In a laser welding head this tube carries the focusing lens at its top and the nozzle at its bottom. Datum is the underside of the block above, which has an M36 x 1.5 thread 15 mm deep. The lens (30 mm across, 5 thick, focal length 200) must put the focus 196 mm below; a snap ring and a 1.5 mm O-ring hold it. The nozzle with its tip is 64 mm long, must end 10 mm above the focus, and is drawn up by an M48 x 1.5 nut against a cover glass of 30 x 2 mm with another such O-ring. The beam is 20 mm wide at most. A knock on the tip may bring 200 N. Fitters unscrew the tube by hand, amid heat and spatter. 200 heads a year, one each.

The optics set the lengths. With the focus at 196 mm and f = 200, the lens's middle must sit 4 mm above the datum, inside the M36 thread. The nozzle then starts 196 - 10 - 64 = 122 mm below.

A 70 mm flange stops against the block, so the thread doesn't decide the focus. The lens lies in a 30.1 mm bore between a snap-ring groove and a shoulder, with 1.2 mm left for the O-ring to be squeezed. The cover glass has a like recess at the other end. Between them the bore is 25 mm, clear of the beam.

Bending is greatest where the tube enters the block, at the thread's undercut of 33.6 over 30.1 mm. A knock of 200 N at 186 mm gives 37 N m on 1,325 mm³, or 28 MPa.

A 60 mm collar with twelve shallow flutes gives a grip. 6061 is light and leads heat away. Everything is concentric, so the part is turned, and only the flutes are milled.

The part in build123d (millimetres):

```python
"""Barrel. z = 0 is the underside of the block above, and z runs down toward the nozzle: the lens lies at negative z."""

import math
from collections import namedtuple
from build123d import *

LEAD = 0.5  # lead-in of seats and spigots
DRILL_POINT = 140
PITCH = {3: 0.5, 4: 0.7, 5: 0.8, 6: 1, 8: 1.25, 10: 1.5, 12: 1.75, 14: 1.5, 20: 2.5, 25: 1.5, 36: 1.5, 40: 1.5, 48: 1.5}
X, Y, Z, O = Vector(1, 0, 0), Vector(0, 1, 0), Vector(0, 0, 1), Vector(0, 0, 0)


def facing(way, at=O, across=None):
    """The plane through a point that looks along way."""
    return Plane(Vector(at), x_dir=across or (Y if abs(way.X) > 0.9 else Z if abs(way.X) > 0.6 else X), z_dir=way)


def place(way, at=O, across=None):
    return Location(facing(way, at, across))


def polar(r, angle):
    return r * math.cos(math.radians(angle)), r * math.sin(math.radians(angle))


def ring(way, at, d, count, start=0):
    """Points on a pitch circle."""
    return [facing(way, at).from_local_coords(polar(d / 2, start + k * 360 / count)) for k in range(count)]


def outline(points, on=Plane.XY):
    """A polygon; a third number rounds that corner."""
    with BuildSketch(on) as sketch:
        with BuildLine():
            Polyline([p[:2] for p in points], close=True)
        make_face()
        for u, v, r in (p for p in points if len(p) == 3):
            fillet(sketch.vertices().sort_by_distance((u, v, 0))[0], r)
    return sketch.sketch


def oblong(on, wide, high, r=0):
    with BuildSketch(on) as sketch:
        if 2 * r == wide == high:
            Circle(r)
        elif 2 * r == min(wide, high):
            SlotOverall(max(wide, high), 2 * r, rotation=90 * (high > wide))
        elif r:
            RectangleRounded(wide, high, r)
        else:
            Rectangle(wide, high)
    return sketch.sketch


def spin(points, on=Plane.XY, mode=Mode.ADD):
    """Revolves (radius, height) points about the plane's normal."""
    revolve(outline(points, Plane(on.origin, x_dir=on.x_dir, z_dir=-on.y_dir)), Axis(on.origin, on.z_dir), mode=mode)


def steps(start, *rows):
    """(radius, height) points of a stepped round from rows of (diameter, up to) or (diameter, up to, end diameter)."""
    points = []
    for d, end, *taper in rows:
        points += [p for p in ((d / 2, start), ((taper or [d])[0] / 2, end)) if p not in points[-1:]]
        start = end
    return points


Round = namedtuple("Round", "outer inner lead", defaults=(None, LEAD))


def section(piece):
    """The half section of a turned piece, with a lead-in on each square outside corner."""
    inner = piece.inner or [(0, piece.outer[0][1]), (0, piece.outer[-1][1])]
    loop, points = [Vector(*p) for p in piece.outer + inner[::-1]], []
    for a, b, c in zip(loop[-1:] + loop, loop, loop[1:] + loop[:1]):
        into, out = (b - a).normalized(), (c - b).normalized()
        broken = b.X > 0 and into.cross(out).Z > 0.9 and min((b - a).length, (c - b).length) > 1.9 * piece.lead
        points += [b - into * piece.lead, b + out * piece.lead] if broken else [b]
    return [(round(p.X, 4), round(p.Y, 4)) for p in points]


Cut = namedtuple("Cut", "name kind way points size depth cored", defaults=(0,))
Snap = namedtuple("Snap", "d groove thick high")
SNAPS = {"SW10": Snap(10, 9.5, 0.8, 1.3), "SW20": Snap(20, 19.2, 1.2, 1.75), "SW30": Snap(30, 29, 1.5, 2.3), "SW40": Snap(40, 39, 1.5, 2.3),
         "SB15": Snap(15, 15.6, 1, 1.3), "SB30": Snap(30, 31, 1.2, 2.1), "SB32": Snap(32, 33, 1.2, 2.1), "SB65": Snap(65, 66.2, 1.5, 2.3)}


def arc_slot(track):
    with BuildSketch() as sketch:
        with BuildLine(mode=Mode.PRIVATE):
            middle = CenterArc((0, 0), track.r, track.start, track.end - track.start)
        SlotArc(middle, track.wide)
    return sketch.sketch


def cutter(cut):
    with BuildPart() as part:
        if cut.kind == "groove":
            snap = cut.size
            spin(steps(0, (snap.groove, cut.depth), (2 * snap.d - snap.groove, 0)))
        elif cut.kind == "track":
            extrude(arc_slot(cut.size), cut.depth, dir=-Z)
        elif cut.kind == "notch":
            wide, high, r = cut.size
            loft([oblong(Plane.XY, wide, high, r), oblong(Plane.XY.offset(0.05 - r), wide - 2 * r + 0.1, high - 2 * r + 0.1, 0.05)], ruled=True)
        elif isinstance(cut.size, tuple):
            extrude(oblong(Plane.XY, *cut.size), cut.depth if cut.kind == "face" else -cut.depth)
        else:
            spin(cutter_section(cut))
    return part.solid()


def copies(piece, places):
    return [at * piece for at in places]


def machine(cuts):
    if cuts:
        add([tool for cut in cuts for tool in copies(cutter(cut), [place(cut.way, p) for p in cut.points])], mode=Mode.SUBTRACT)


def pilot_hole(cut):
    """Diameter and full depth of the drilled hole under a thread or a reamed fit."""
    if cut.kind.startswith("tap"):
        return round(cut.size - PITCH[cut.size], 2), cut.depth + 3 * PITCH[cut.size] * (cut.kind == "tap")
    if cut.kind.startswith("ream"):
        return round(cut.size - 0.2, 1), cut.depth + (cut.kind == "ream")
    return cut.size, cut.depth


def cutter_section(cut):
    r = cut.size / 2
    if cut.kind in ("face", "back face"):
        return [(0, 0), (r, 0), (r, cut.depth), (0, cut.depth)]
    if cut.kind == "seat":
        return [(0, 0), (r + LEAD, 0), (r, -LEAD), (r, -cut.depth), (0, -cut.depth)]
    if cut.kind in ("tap", "ream", "blind"):
        core, deep = pilot_hole(cut)
        point = core / 2 / math.tan(math.radians(DRILL_POINT / 2)) * (core <= 25)
        below = [(core / 2, -cut.depth), (core / 2, -deep)] if deep > cut.depth else []
        return [(0, 0), (r, 0), (r, -cut.depth), *below, (0, -deep - point)]
    return [(0, 0), (r, 0), (r, -cut.depth), (0, -cut.depth)]


def groove(name, at, way=Z):
    """For a snap ring that lies against the face at that point; way leads from the face into the ring."""
    return Cut(name, "groove", way, [at], SNAPS[name], SNAPS[name].thick + 0.1)


BLOCK_H = 86
FOCUS_H = 72
FOCUS_Z = -BLOCK_H - FOCUS_H
FOCUS_POINT = -354
FOCAL_L = 200
LENS_D, LENS_T, GLASS_T, GLASS_SEAL = 30, 5, 2, 1.2  # O-rings of 1.5 press each lens on its snap ring and the cover glass on the nozzle
COLLIMATING_LENS_Z = -10
FOCUSING_LENS_Z = FOCUS_Z - FOCUS_POINT - FOCAL_L - LENS_T / 2
COLLIMATOR_GROOVES, BARREL_GROOVES = ([groove("SB30", Z * z, -Z)] for z in (COLLIMATING_LENS_Z, FOCUSING_LENS_Z))
BARREL_L = 122
BARREL = Round(steps(-12, (36, -3), (33.6, 0), (70, 10), (70, 16, 52), (52, 48), (60, 66), (52, 88), (55, 94), (52, BARREL_L - 13), (45.6, BARREL_L - 10), (48, BARREL_L)),
               steps(-12, (LENS_D + 0.1, FOCUSING_LENS_Z + LENS_T + GLASS_SEAL), (25, BARREL_L - GLASS_T - GLASS_SEAL), (LENS_D + 0.1, BARREL_L)))
BARREL_CUTS = [Cut("grip flutes", "pocket", Z, ring(Z, Z * 66, 74, 12), 17, 18.5)]
piece = BARREL
cuts = BARREL_GROOVES + BARREL_CUTS

with BuildPart() as part:
    spin(section(piece))
    machine(cuts)

result = part.part
```
